Design the outer shell of a humanoid robot's head: glossy white, wipeable, with no seam or screw in sight. Fifty a year, on a small tooling budget.

Datum: the nod axis at the middle of the head, x sideways, -y forward, z up. The head nods ±15 and turns ±45 degrees.

- Ears: round covers, 110 mm across, hide a flat on each side centred at x = ±108, y = 32, toed in 10 degrees. Under them, two struts inside the head carry the shell. A 22 mm key way must stay open along the nod axis. Each cover is held by two 2.9 mm screws, 17 mm above and below the flat's centre, and its lead passes an 18 mm hole between them.
- Visor: 2 mm acrylic on 0.6 mm foam tape, 178 x 101 mm, centred 17 mm below the axis.
- Forehead: two 19 mm sensor cans, 30 apart, at z = 105, looking 25 degrees up.
- Below: a neck 89 mm across, 67 mm behind the axis. The shoulders fall away from z = -137 beside it. The screen's top edge is at y = -59, z = -161.
- A 130 x 140 mm circuit board must go in after moulding.

A hand may press on the crown with 100 N.

A seamless dome that is hollow and narrower at the bottom can't be formed in one pull, and two glued halves would show. Rotational moulding gives a single closed shell from a cheap tool. I use PA6 with a 3 mm wall and paint it; how far the crown gives under 100 N is to be tested.

The shell is 232 mm wide and 312 long. Its chin ends 143 mm below the nod axis. Behind the chin the underside steps up to z = -99, so the neck and shoulders stay clear as the head moves.

After moulding, a router opens a throat of 136 x 172 mm in that underside. It clears the neck and lets the circuit board in.

The visor's recess is 4.6 mm deep: acrylic, tape, and 2 mm that sink the visor below the face. A bevel leads into it, and the window is cut 3.8 mm inside the visor's outline, which leaves a ledge for the tape.

The ear flats are moulded in. Screw holes, lead holes and the 22 mm key ways are all drilled there, where the ear covers hide them. Each flat ends in a 112 mm circle, which leaves a gap of 1 mm round its cover. Cut right across the head, it would run up to 12 mm past the cover at the lower front. The model's inside does stay flat that far, and so shows up to about 5.5 mm of wall just outside the circle; the moulded wall follows the tool, at about 3 mm.

The model, in CadQuery:

```python
"""Helmet. The origin is on the floor under the robot's middle; the nod axis runs along x at y = -72, z = 1473."""

import math
import cadquery as cq

HEAD_ROWS = ((1330, 8, -124, -112, -118, 2), (1334, 24, -132, -90, -110, 2), (1344, 43, -141, -50, -94, 2.1), (1357, 63, -147, 10, -64, 2.2), (1372, 84, -151, 78, -25, 2.3),
             (1389, 100, -154, 118, -3, 2.3), (1412, 111, -156, 140, 3, 2.3), (1445, 116, -159, 148, 3, 2.3), (1480, 114, -163, 138, -5, 2.3), (1510, 109, -164, 115, -18, 2.25),
             (1540, 97, -157, 80, -36, 2.15), (1565, 80, -144, 39, -52, 2.1), (1585, 59, -131, -8, -69, 2), (1598, 37, -118, -47, -82, 2), (1603.5, 19, -105, -70, -88, 2), (1605, 7, -96, -83, -90, 2))
RING = 20  # points on half a ring
SEAM = 0.3
CAN_PITCH = 30
CAN_L = 12
CAN_HOLE = 19.25
NOD_Y, NOD_Z = -72, 1473  # close behind the face, so that the chin swings back and clears the chest at any yaw
HELMET_WALL, JAW_EDGE = 3, 5
STRUT_BORE = 22
JAW = ((-107, 1315), (-104, 1374))
THROAT, THROAT_Y = (136, 172), -9  # the eye board goes in through it
VISOR_OUTLINE = ((0, 1504), (50, 1505), (89, 1507), (89, 1440), (52, 1413), (0, 1404))
VISOR_CORNER, VISOR_DEPTH, VISOR_T, VISOR_BACK, VISOR_BEVEL, VISOR_LEDGE = 10, 2, 2, -110, 6, 3.8
TAPE_T = 0.6
BROW_SONAR, BROW_TILT = (0, -135, 1578), 25
EAR_FACE = (128, -43, NOD_Z)
EAR_TOE = 10
EAR_H = 20
EAR_R, EAR_GAP = 55, 1  # the ear covers' radius, and the gap round them
EAR_SCREW = 17
EAR_WAY = 18
EYE_BOARD_Z = 1456
CLEAR = {2: 2.4, 3: 3.4, 4: 4.5, 5: 5.5, 6: 6.6, 8: 9, 2.2: 2.5, 2.9: 3.3}  # clearance holes
X, Y, Z = cq.Vector(1, 0, 0), cq.Vector(0, 1, 0), cq.Vector(0, 0, 1)
SIDES = (1, -1)
FAR = 700


def sin(degrees):
    return math.sin(math.radians(degrees))


def cos(degrees):
    return math.cos(math.radians(degrees))


def outline(half):
    return [*half, *((-x, y) for x, y in reversed(half) if x)]


def bisect(keys, at):
    """The place in the rising keys just after the last one that is not above `at`."""
    low, high = 0, len(keys)
    while low < high:
        middle = (low + high) // 2
        if at < keys[middle]:
            high = middle
        else:
            low = middle + 1
    return low


def eased(keys, rows, at):
    """The row at `at`, on a curve that passes through the given rows and never overshoots them."""
    k = min(max(bisect(keys, at) - 1, 0), len(keys) - 2)
    rate = lambda i: [(v - u) / (keys[i + 1] - keys[i]) for u, v in zip(rows[i], rows[i + 1])]
    slope = lambda i: rate(0) if i == 0 else rate(i - 1) if i == len(keys) - 1 else [2 * p * q / (p + q) if p * q > 0 else 0 for p, q in zip(rate(i - 1), rate(i))]
    h = keys[k + 1] - keys[k]
    t = (at - keys[k]) / h
    return [(1 + 2 * t) * (1 - t) ** 2 * a + t * (1 - t) ** 2 * h * p + t * t * (3 - 2 * t) * b + t * t * (t - 1) * h * q for a, b, p, q in zip(rows[k], rows[k + 1], slope(k), slope(k + 1))]


def row_at(rows, z):
    return (z, *eased([r[0] for r in rows], rows, z)[1:])


def oval(row):
    """A row of the helmet as a ring of points."""
    z, half, front, back, mid, n = row
    points = []
    for s, c in ((sin(180 * k / RING), cos(180 * k / RING)) for k in range(2 * RING)):
        across, along = (v * (abs(s) ** n + abs(c) ** n) ** (-1 / n) for v in (s, abs(c)))
        points.append((half * across, mid + ((front if c > 0 else back) - mid) * along, z))
    return points


SKINS = {"head": (HEAD_ROWS, 30), "face": ([row_at(HEAD_ROWS, z) for z in range(1385, 1530, 12)], 12)}


def rings(name, wall):
    """Level rings of points, evenly spaced along a skin, or along the surface one wall inside it."""
    rows, count = SKINS[name]
    keys = [0]
    for a, b in zip(rows, rows[1:]):
        keys.append(keys[-1] + math.hypot(b[0] - a[0], max(abs(v - u) for u, v in zip(a[1:], b[1:]))))
    fine, moved = [oval(eased(keys, rows, keys[-1] * k / (4 * count))) for k in range(4 * count + 1)], []
    if not wall:
        return fine[::4]
    for k, level in enumerate(fine):
        below, above = fine[max(k - 1, 0)], fine[min(k + 1, len(fine) - 1)]
        moved.append([])
        for j, p in enumerate(level):
            a, b = ([v - u for u, v in zip(*two)] for two in ((level[j - 1], level[(j + 1) % len(level)]), (below[j], above[j])))
            normal = (a[1] * b[2] - a[2] * b[1], a[2] * b[0] - a[0] * b[2], a[0] * b[1] - a[1] * b[0])
            moved[-1].append([u - wall * v / math.hypot(*normal) for u, v in zip(p, normal)])

    def crossing(line, z):
        k = min(max(bisect([p[2] for p in line], z) - 1, 0), len(line) - 2)
        t = min(max((z - line[k][2]) / (line[k + 1][2] - line[k][2]), 0), 1)
        return (*(u + (v - u) * t for u, v in zip(line[k][:2], line[k + 1][:2])), z)

    heights = [fine[0][0][2], *(sum(p[2] for p in level) / len(level) for level in moved[4::4])]
    return [[crossing(line, z) for line in zip(*moved)] for z in heights]


def closed_spline(points):
    return cq.Edge.makeSpline([cq.Vector(p) for p in points], periodic=True, parameters=list(range(len(points) + 1)))


def skin(name, wall=0):
    """The solid inside a skin, or inside the surface one wall further in."""
    start = RING + 3
    wires = [cq.Wire.assembleEdges([closed_spline(r[start:] + r[:start])]) for r in rings(name, wall)]
    return cq.Workplane(obj=cq.Solid.makeLoft(wires))


EARS = {s: cq.Plane((s * EAR_FACE[0], *EAR_FACE[1:]), Z, (s * cos(EAR_TOE), -sin(EAR_TOE), 0)) for s in SIDES}  # z out of the ear cover's face, x up
BROW = cq.Plane(BROW_SONAR, X, (0, -cos(BROW_TILT), sin(BROW_TILT)))
VISOR_SEAT, WINDOW_BACK = VISOR_DEPTH + VISOR_T + TAPE_T, VISOR_BACK + 7
JAW_FLOOR = JAW[1][1]


def jaw_cut(wall=0):
    """The step behind the chin that clears the neck and shoulders."""
    points = [(JAW[0][0] - wall, JAW[0][1]), (JAW[1][0] - wall, JAW_FLOOR + wall), (FAR, JAW_FLOOR + wall), (FAR, JAW[0][1])]
    profile = cq.Sketch().polygon([*points, points[0]]).vertices().fillet(8 + wall)
    return cq.Workplane("YZ", origin=(-FAR, 0, 0)).placeSketch(profile).extrude(2 * FAR)


def visor_outline(grow):
    face = cq.Face.makeFromWires(cq.Wire.makePolygon([cq.Vector(x, y, 0) for x, y in outline(VISOR_OUTLINE)[::-1]], close=True))
    face = face.fillet2D(VISOR_CORNER, [v for v in face.Vertices() if abs(v.X) > 80])
    face = face.fillet2D(10 * VISOR_CORNER, [v for v in face.Vertices() if abs(v.X) < 60])
    return cq.Face.makeFromWires(face.outerWire().offset2D(grow, "arc")[0])


def visor_prism(grow, back):
    face = visor_outline(grow).moved(cq.Plane.named("XZ", origin=(0, back, 0)).location)
    return cq.Workplane(obj=cq.Solid.extrudeLinear(face, -Y * 100))


def face_point(x, z):
    _, half, front, _, mid, n = row_at(HEAD_ROWS, z)
    return cq.Vector(x, mid + (front - mid) * (1 - abs(x / half) ** n) ** (1 / n), z)


def under_face(x, z, depth):
    """The point at x and z that lies so deep under the face, and the face's normal over it."""
    normal = -Y
    for _ in range(6):
        u, v = x + depth * normal.x, z + depth * normal.z
        at = face_point(u, v)
        normal = (face_point(u + 0.1, v) - at).cross(face_point(u, v + 0.1) - at).normalized()
    return at - normal * depth, normal


def visor_recess(wall, count=96):
    """The bevelled recess that the visor is bonded into, or its back one wall further in."""
    rim, lean, sections = visor_outline(SEAM).outerWire(), math.atan2(VISOR_SEAT, VISOR_BEVEL), []
    rim_points = [rim.positionAt(k / count) for k in range(count)]
    feet = [under_face(p.x, p.y, VISOR_SEAT) for p in rim_points]
    for k, (foot, normal) in enumerate(feet):
        out = (feet[(k + 1) % count][0] - feet[k - 1][0]).cross(normal).normalized()
        out = out * math.copysign(1, out.x * foot.x + out.z * (foot.z - EYE_BOARD_Z))
        foot, slope = foot + (out * math.tan(lean / 2) - normal) * wall, out * VISOR_BEVEL + normal * VISOR_SEAT
        low, high = foot - slope * 0.3, foot + slope * 1.3
        sections.append((cq.Vector(low.x, NOD_Y, low.z), low, high, cq.Vector(high.x, -200, high.z)))
    edges = [closed_spline(points) for points in zip(*sections)]
    ends = [cq.Face.makeFromWires(cq.Wire.assembleEdges([edge])) for edge in (edges[0], edges[-1])]
    sides = [cq.Face.makeRuledSurface(a, b) for a, b in zip(edges, edges[1:])]
    funnel = cq.Solid.makeSolid(cq.Shell.makeShell([ends[0], *sides, ends[1]])).fix()
    return cq.Workplane(obj=funnel).cut(skin("face", VISOR_SEAT + wall))


def helmet_body(wall):
    """The outside of the helmet, or the room one wall inside it."""
    body = skin("head", wall).cut(jaw_cut(wall))
    *others, outside = sorted(body.faces().vals(), key=lambda face: face.Area())
    rims = outside.Edges()
    edges = [edge for face in others if len(face.Edges()) > 1 for edge in face.Edges() if any(edge.isSame(rim) for rim in rims)]
    body = body.newObject(edges).fillet(JAW_EDGE - wall)
    body = body.cut(visor_recess(wall))
    # Outside, each flat ends round its cover; the room's runs right across, as a circle there would graze the skin
    for ear in EARS.values():
        flat = cq.Workplane(ear).workplane(offset=-EAR_H - wall)
        flat = flat.rect(400, 400) if wall else flat.circle(EAR_R + EAR_GAP)
        body = body.cut(flat.extrude(EAR_H + wall + FAR))
    if wall:
        body = body.cut(cq.Workplane("XY").box(2 * FAR, 2 * FAR, HEAD_ROWS[0][0] + wall + 0.5, centered=(True, True, False)))
    return body


def throat():
    depth = HELMET_WALL + 1
    return cq.Workplane("XY", origin=(0, THROAT_Y, JAW_FLOOR - depth)).slot2D(THROAT[1], THROAT[0], 90).extrude(2 * depth)


def helmet_holes():
    """Diameter, mouth and way in: the forehead's cans, and under each ear its screws, its lead and the way for a key to the nod servo."""
    holes = [(CAN_HOLE, BROW.toWorldCoords((x, 0, 2)), -BROW.zDir) for x in (CAN_PITCH / 2, -CAN_PITCH / 2)]
    for s, ear in EARS.items():
        floor = ear.toWorldCoords((0, 0, -EAR_H))
        holes += [(d, ear.toWorldCoords((x, 0, -EAR_H)), -ear.zDir) for d, x in ((CLEAR[2.9], EAR_SCREW), (CLEAR[2.9], -EAR_SCREW), (EAR_WAY, 0))]
        holes.append((STRUT_BORE, cq.Vector(floor.x + s * (NOD_Y + STRUT_BORE / 2 - floor.y) * sin(EAR_TOE) / cos(EAR_TOE), NOD_Y, NOD_Z), X * -s))
    return holes


shell = (
    helmet_body(0)
    .cut(helmet_body(HELMET_WALL))
    .cut(throat())
    .cut(visor_prism(-VISOR_LEDGE, WINDOW_BACK))
)
for d, at, way in helmet_holes():
    shell = shell.cut(cq.Workplane(obj=cq.Solid.makeCylinder(d / 2, HELMET_WALL + CAN_L, at - way * HELMET_WALL, way)))

result = shell
```
